- Ends the 90° swing of a stabilizer arm, at one of its two end positions.
- Stands between two lugs, each 10 mm thick, with 52 mm between them. Both have a 12.4 mm hole for it, in line.
- The arm is a 50 mm square tube. Its flat side meets the stop 62 mm from the hinge in one end position and 70 mm in the other.
- Someone swinging the arm home by hand may push with 200 N at 537 mm from the hinge, which puts up to 1.7 kN on the stop.
- It stays in place for the machine's life, outdoors.
- Yearly need: 480.

A plain round bar is enough, and it meets the flat of the arm along a line wherever it happens to be turned. It is S355, turned to 12 mm and welded into both lugs.

Spread over the 52 mm between the lugs, 1.7 kN bends it with 1,700 × 52 / 8 = 11 Nm. A 12 mm bar has a section modulus of 170 mm³, so the stress is 65 MPa.

The length is 72 mm: the gap plus both lugs. The ends finish flush with the lugs' outer faces, where the welds go, and nothing sticks out to catch clothing. A 1 mm chamfer at each end helps it through the second hole and leaves a small groove for the weld.

CAD program (CadQuery, mm):

```python
"""Stop bar."""

import cadquery as cq

LEAD = 1.0
STAB_LUG_T = 10
STAB_GAP = 26
STOP_D = 12

d = STOP_D
length = 2 * (STAB_GAP + STAB_LUG_T)

result = cq.Workplane("XY").cylinder(length, d / 2).edges("%CIRCLE").chamfer(LEAD)
```
